- Backbone of a vertical slide with 100 mm stroke, which a cross carriage carries from behind.
- Datum: the plane on which the rail sits, at mid-stroke and mid-width.
- One MGN15 rail, 215 mm long, 25.5 mm left of the middle; M3 screws at 40 mm pitch.
- Belt wheels 23 mm across their flanges, 3 mm right, 108 mm up and down. The lower one turns on an axle whose M5 end goes through the floor to a nut. The upper one is on a motor behind the bed, which shifts 6 mm in and 2 mm out. Its mount has four M4 screws, 33 mm to each side of the wheel and 18 mm above and below it.
- Cross carriage: pads 41 mm up and 53 mm down, each with M5 threads 9 mm left and 30 mm right, and a 4 mm dowel 24 mm left.
- The slide's two arms come out to the front, 41.5 to 45.5 mm from the middle, and spread wider from 32 mm ahead of the datum.
- End stops in line with the rail, 114 mm up and down, each on two M4 screws 14 mm apart.
- Home sensor 30 mm right and 20 mm up, on two M3 screws 8 mm apart and 6 mm below its middle; its lead goes out through the floor.
- Hood over the motor, on M3 screws: two in the back, 66 mm up, 40 mm left and 38 mm right; two in the left side, 85 and 115 mm up, 4 mm ahead of the datum.
- Load: 58 N, 88 mm ahead of the datum.
- End plates close top and bottom, 139 mm up and 151 mm down, each on two M3 screws 45.5 mm from the middle and 4 mm ahead of the datum. 200 a year.

Rail, belt and motor need a flat floor, and the slide needs side walls against drips and fingers. One 6063 extrusion gives both: a channel 100 mm wide with a 6 mm floor, cut 290 mm long.

The walls are 3.7 mm thick and pass the slide's arms with 0.8 mm to spare. They end 30 mm ahead of the rail's seat, below the point where the arms spread. At the root they thicken to 7.5 mm, which leaves metal for the M3 threads of the end plates.

The load hangs 94 mm ahead of the bed's back. Its 5.5 N m, over pads 94 mm apart, pulls the upper screws with only 58 N, so four countersunk M5 are ample. Two reamed holes set the bed square on the dowels.

The back is faced, and the rail's seat milled with an edge 1.5 mm high to lay the rail against. The floor's threads are made from the back, where the walls are out of the way.

The part in build123d (millimetres):

```python
"""Z bed, lying on its back: from the datum on the rail's seat, x runs right, y up the machine and z out to its front."""

import math
from collections import namedtuple
from build123d import *

UP, DOWN, LEFT, RIGHT, FRONT, REAR = (0, 0, 1), (0, 0, -1), (-1, 0, 0), (1, 0, 0), (0, -1, 0), (0, 1, 0)
BOTH = (-1, 1)
ON_FLOOR, HANGING = (Align.CENTER, Align.CENTER, Align.MIN), (Align.CENTER, Align.CENTER, Align.MAX)


def four(x, y):
    """The corners of a rectangle about the origin."""
    return [(i * x, j * y) for i in BOTH for j in BOTH]


def row(count, pitch):
    """Even steps about zero."""
    return [(k - (count - 1) / 2) * pitch for k in range(count)]


G18 = 9.73
G18_PITCH = 0.907
PITCH = {3: 0.5, 4: 0.7, 5: 0.8, 6: 1, 8: 1.25, G18: G18_PITCH}
CLEAR = {3: 3.4, 4: 4.5, 5: 5.5, 6: 6.6}
DOWEL_D = 4
DOWEL_L = 10
DOWEL_IN = 6
DOWEL_FREE = 4.03
FLOOR = 6
FLANGE_D = 23
WHEEL_PAST = 58
MOUNT_HOLES = four(33, 18)
SLACKEN, TENSION = 6, 2  # the motor slides in to take the belt over the flanges, and out to tension it
Guide = namedtuple("Guide", "width height pitch seat block_w block_l block_z top holes tapped buffer_z stop_h")
MGN15 = Guide(15, 10, 40, 5.5, 32, 42, 4, 16, four(12.5, 10), 4, 21, 25)
RAIL_PAST = 57.5
RAIL_END = 7.5
DATUM_W = 3
DATUM_H = 1.5
CARRIAGE_L = 85
FLAG_L = 13
FLAG_Y = -33.5
HOME_BEFORE = 3
SENSOR_HOLES = [(-4, -6), (4, -6)]
BUFFER_H = 15
BUFFER_GAP = 0.5
END_STOP = (25, 12)
END_STOP_PITCH = 14
BEAM_Z = 449
BEAM_SEAT = 411
X_PAD, X_PAD_TOP = 47, 45
HEAD_X, Z_MID, Z_W, Z_FRONT = -135, 455, 100, 35
Z_BOTTOM = -151
Z_TOP = 139
Z_SEAT = BEAM_SEAT - X_PAD_TOP - FLOOR
Z_DRIVE_X = 3
Z_RAIL_X = -28.5
Z_PORT = (45.5, 4)
Z_HOLD_X = (-9, 30)
Z_DOWEL_X = -24
Z_SENSOR_X = 30
Z_HOOD_FOOT = [(-40, 66), (38, 66)]
Z_HOOD_SIDE = (85, 115)
Slide = namedtuple("Slide", "name frame on travel now guide rails motor lead_turn socket_z home sensor_x")
Z_UNIT = Plane((HEAD_X, Z_SEAT, Z_MID), x_dir=RIGHT, z_dir=FRONT).location
Z = Slide("Z", Z_UNIT * Pos(Z_DRIVE_X, 0, 0), "X slide", 100, -5, MGN15, (Z_RAIL_X,), 56, 0, -50, 1, Z_SENSOR_X - Z_DRIVE_X)


def facing(way, points):
    """Places on a face that looks along way."""
    return [Plane(p, z_dir=way).location for p in points]


def level(z, points, way=UP):
    return facing(way, [(x, y, z) for x, y in points])


def shifted(points, by):
    return [(x + by[0], y + by[1]) for x, y in points]


def mirrored(half):
    """A whole outline from its right half."""
    return [*half, *[(-p[0], *p[1:]) for p in reversed(half)]]


def block(x, y, z, mode=Mode.ADD):
    with Locations(tuple(sum(span) / 2 for span in (x, y, z))):
        Box(*(abs(b - a) for a, b in (x, y, z)), mode=mode)


def about(size, middle=0):
    return middle - size / 2, middle + size / 2


def rod(d, z0, z1, places=((0, 0, 0),), mode=Mode.ADD):
    with Locations(*places), Locations((0, 0, z0)):
        Cylinder(d / 2, z1 - z0, align=ON_FLOOR, mode=mode)


def drill(places, d, depth):
    rod(d, -depth, 0, places, Mode.SUBTRACT)


def tap(places, m, depth):
    """Blind thread; the core hole runs on below it."""
    drill(places, m, depth)
    drill(places, round(m - PITCH[m], 1), depth + 2 * PITCH[m])


def ream(places, d, through=0):
    """For dowels: blind, or through a wall."""
    drill(places, d, through or (DOWEL_IN + 1 if d < DOWEL_D else DOWEL_L - DOWEL_IN + 1))


def countersink(places, m, depth):
    """Seat for an ISO 10642 head."""
    drill(places, CLEAR[m], depth)
    with Locations(*places):
        Cone(m / 2, 1.12 * m, 0.62 * m, align=HANGING, mode=Mode.SUBTRACT)


def outline(corners):
    """A face from corners (x, y) or (x, y, radius)."""
    if sum(a[0] * b[1] - a[1] * b[0] for a, b in zip(corners, [*corners[1:], corners[0]])) < 0:
        corners = corners[::-1]
    with BuildSketch() as sketch:
        Polygon(*[c[:2] for c in corners], align=None)
        for corner in corners:
            if len(corner) > 2:
                fillet(sketch.vertices().sort_by_distance((*corner[:2], 0))[0], corner[2])
    return sketch.sketch


def oblong(w, h, r, at=(0, 0)):
    with BuildSketch() as sketch:
        with Locations(at):
            if 2 * r < min(w, h):
                RectangleRounded(w, h, r)
            else:
                SlotOverall(max(w, h), min(w, h), rotation=90 * (h > w))
    return sketch.sketch


def along_y(sketch, y0, y1, mode=Mode.ADD):
    """The sketch lies in (x, z)."""
    extrude(Plane.XZ.offset(-y0) * sketch, y1 - y0, dir=REAR, mode=mode)


def along_z(sketch, z0, z1, mode=Mode.ADD):
    extrude(Plane.XY.offset(z0) * sketch, z1 - z0, dir=UP, mode=mode)


def wheel_y(axis):
    return axis.travel / 2 + WHEEL_PAST


def sensor_y(axis):
    return FLAG_Y + axis.home * (axis.travel / 2 - HOME_BEFORE + FLAG_L / 2)


def rail_holes(axis):
    return row(round((axis.travel + 2 * RAIL_PAST - 2 * RAIL_END) / axis.guide.pitch) + 1, axis.guide.pitch)


def rail_screws(axis):
    """Twin rails are screwed at every second hole."""
    return rail_holes(axis)[::len(axis.rails)]


def rail_edges(axis, x=0):
    """The inner flank of each rail, and the way from it to the rail."""
    return [(x + rail - math.copysign(axis.guide.width / 2, rail), math.copysign(1, rail)) for rail in axis.rails]


def end_stops(axis):
    """Beyond both ends of each rail, with their -y toward the carriage."""
    y = (axis.travel + CARRIAGE_L + END_STOP[1]) / 2 + BUFFER_GAP + BUFFER_H
    return [Pos(x, s * y, 0) * Rot(0, 0, 90 - 90 * s) for x in axis.rails for s in BOTH]


def end_stop_screws(axis):
    return [(x, stop.position.Y) for stop in end_stops(axis) for x in about(END_STOP_PITCH, stop.position.X)]


def machine_bed(axis, x=0, y=0):
    """The rails' datum edges, and holes for rails, end stops, idler, sensor and motor in the floor of a bed."""
    sensor, shaft = (x + axis.sensor_x, y + sensor_y(axis)), y + wheel_y(axis)
    for edge, way in rail_edges(axis, x):
        block((edge, edge - way * DATUM_W), about(axis.travel + 2 * RAIL_PAST, y), (0, DATUM_H))
    drill(level(0, [(x + rail, y + hole) for rail in axis.rails for hole in rail_screws(axis)] + shifted(SENSOR_HOLES, sensor)), 3, FLOOR)
    drill(level(0, [sensor]), 6.6, FLOOR)
    drill(level(0, [(x, y - wheel_y(axis))]), 5.1, FLOOR)
    drill(level(0, shifted(MOUNT_HOLES, (x, shaft)) + shifted(end_stop_screws(axis), (x, y))), 4, FLOOR)
    along_z(oblong(FLANGE_D + 2, FLANGE_D + 2 + SLACKEN + TENSION, 20, (x, shaft + (TENSION - SLACKEN) / 2)), -FLOOR, 0, Mode.SUBTRACT)


def z_bed_screws():
    return level(0, [(x, BEAM_Z + s * X_PAD - Z_MID) for x in Z_HOLD_X for s in BOTH])


def z_end_screws(out):
    return [place for s, y in zip(BOTH, (Z_BOTTOM, Z_TOP)) for place in facing((0, s, 0), [(t * Z_PORT[0], y + s * out, Z_PORT[1]) for t in BOTH])]


def z_hood_screws(out):
    return level(-FLOOR - out, Z_HOOD_FOOT, DOWN) + facing(LEFT, [(-Z_W / 2 - out, y, 4) for y in Z_HOOD_SIDE])


edge = Z_W / 2
with BuildPart() as part:
    along_y(outline(mirrored([(edge, -FLOOR, 1), (edge, Z_FRONT - 5, 2), (edge - 3.7, Z_FRONT - 5, 1), (edge - 3.7, 14, 1), (edge - 7.5, 10, 1), (edge - 7.5, 0, 1)])), Z_BOTTOM, Z_TOP)
    machine_bed(Z, Z_DRIVE_X)
    countersink(z_bed_screws(), 5, FLOOR)
    ream(level(0, [(Z_DOWEL_X, BEAM_Z + s * X_PAD - Z_MID) for s in BOTH]), DOWEL_FREE, FLOOR)
    drill(z_hood_screws(0), 3, 7.5)
    tap(z_end_screws(0), 3, 7)

result = part.part
```
